- Takes a setter's 11 mm square key at the rim of a lathe chuck and turns the chuck's central gear at a fifth of its own speed.
- Lies along a radius; all positions are distances from the chuck's axis, in mm.
- Gear: 60 straight bevel teeth, module 2.5 at radius 75, 30° pressure angle, face from 55 to 76, cone apex on the chuck's axis.
- Inner bearing: 12 mm bore from 40.5 to 54.8.
- Outer bearing: sleeve of 28 mm bore from 79.3 to 98, which closes in by 0.02 when clamped. The rim is at 100.
- It goes in from the rim through a 36 mm bore, before the sleeve is locked.
- A half ring, 3.04 thick and 23.6 inside, at 88, holds it against 1.4 kN of outward thrust.
- Key torque up to 160 N m. Greased, with some chips at the key end.
- 9,000 a year.

A 5:1 ratio against 60 teeth gives 12 teeth. Their tips reach 35.2 mm across at the large end, which still passes the 36 mm bore. The 30° pressure angle keeps so few teeth from being undercut.

The part is turned from 16MnCr5 bar, with the socket broached and the teeth milled, then case-hardened and ground on its journals. A 20 mm neck behind the teeth lies below their roots, so the cutter can run out into it. It is the weakest section in torsion: 16 × 160,000 / (π × 20³) = 102 MPa.

The pilot is 11.94 mm and the journal 27.92 mm, for 0.06 mm of running play in each once the sleeve is clamped. A groove 3.3 mm wide and 23 mm across at its floor takes the half ring.

The socket is 11.1 mm square and 13 mm deep. Its 11.5 mm drilled hole leaves only the corners to the broach, and goes 2 mm deeper for the chips.

The part in CadQuery (millimetres):

```python
"""Pinion."""

from math import acos, cos, degrees, pi, radians, sin, tan
import cadquery as cq

JOURNAL_PLAY, PILOT_PLAY = 0.08, 0.06  # the sleeve's nip takes 0.02 of the journal's
EDGE = 0.5  # edge break
SCROLL_R = 76
MODULE, PINION_TEETH, SCROLL_TEETH = 2.5, 12, 60
PRESSURE_ANGLE = 30  # no undercut, and flatter flanks at the pinion's root
ADDENDUM = 2.35
DEDENDUM = 2.7
INVOLUTE_DEPTH = 1.85
TOE_R = 55
PINION_PITCH_R, SCROLL_PITCH_R = MODULE * PINION_TEETH / 2, MODULE * SCROLL_TEETH / 2
PINION_TIP_SLOPE = (PINION_PITCH_R + ADDENDUM) / SCROLL_PITCH_R
PINION_END, JOURNAL_D, SLEEVE_D = 98, 28, 36
SOCKET_AF, SOCKET_MOUTH_D = 11.1, 16.5  # takes an 11 mm square key
SOCKET_DEPTH, SOCKET_DRILL_D, SOCKET_DRILL_DEPTH = 13, 11.5, 15
PILOT_D = 12
PILOT_START = 42
RING_AT = 88
RING_SLOT_W = 3.3
JOURNAL_START, NECK_D, RING_GROOVE_D = SCROLL_R + RING_SLOT_W, 20, 23


def polar(radius, angle):
    return radius * cos(radians(angle)), radius * sin(radians(angle))


def pinion_space(z):
    """The involute outline of the tooth space on the pinion's +x side, z from the pitch cone's apex."""
    size, pressure = z / SCROLL_PITCH_R, radians(PRESSURE_ANGLE)
    base = PINION_PITCH_R * cos(pressure)
    half = pi / 2 / PINION_TEETH - (tan(pressure) - pressure)
    first, last = (acos(base / (PINION_PITCH_R + rise)) for rise in (-INVOLUTE_DEPTH, DEDENDUM))
    rolls = [first + (last - first) * i / 8 for i in range(9)]
    flank = [polar(size * base / cos(roll), degrees(half + tan(roll) - roll)) for roll in rolls]
    other = [(x, -y) for x, y in flank]
    return (
        cq.Workplane("XY", origin=(0, 0, z))
        .spline(flank[::-1])
        .threePointArc((size * (PINION_PITCH_R - DEDENDUM), 0), other[0])
        .spline(other)
        .lineTo(SLEEVE_D / 2, 0)
        .close()
        .val()
    )


def pinion_gap():
    spaces = [pinion_space(z) for z in (TOE_R - 1, SCROLL_R + 1)]
    return cq.Workplane(obj=cq.Solid.makeLoft(spaces, True))


# The flanks are profile-milled and tumbled smooth, for want of a bevel gear generator
pilot, journal, neck = (PILOT_D - PILOT_PLAY) / 2, (JOURNAL_D - JOURNAL_PLAY) / 2, NECK_D / 2
groove_in, groove_out = RING_AT - RING_SLOT_W / 2, RING_AT + RING_SLOT_W / 2
pinion = (
    cq.Workplane("XZ")
    .polyline([
        (0, PILOT_START), (pilot, PILOT_START), (pilot, TOE_R), (TOE_R * PINION_TIP_SLOPE, TOE_R),
        (SCROLL_R * PINION_TIP_SLOPE, SCROLL_R), (neck, SCROLL_R), (neck, JOURNAL_START), (journal, JOURNAL_START),
        (journal, groove_in), (RING_GROOVE_D / 2, groove_in), (RING_GROOVE_D / 2, groove_out), (journal, groove_out),
        (journal, PINION_END), (0, PINION_END)])
    .close()
    .revolve(360, (0, 0, 0), (0, 1, 0))
    .faces("<Z or >Z").edges().chamfer(EDGE)
)

gap = pinion_gap()
for i in range(PINION_TEETH):
    pinion = pinion.cut(gap.rotate((0, 0, 0), (0, 0, 1), (i + 0.5) * 360 / PINION_TEETH))

socket = (
    cq.Workplane("XY", origin=(0, 0, PINION_END))
    .rect(SOCKET_AF, SOCKET_AF)
    .extrude(-SOCKET_DEPTH)
    .edges("|Z").fillet(EDGE)
)
pinion = (
    pinion.faces(">Z").workplane()
    .cskHole(SOCKET_DRILL_D, SOCKET_MOUTH_D, 90, SOCKET_DRILL_DEPTH)
    .cut(socket)
)

result = pinion
```
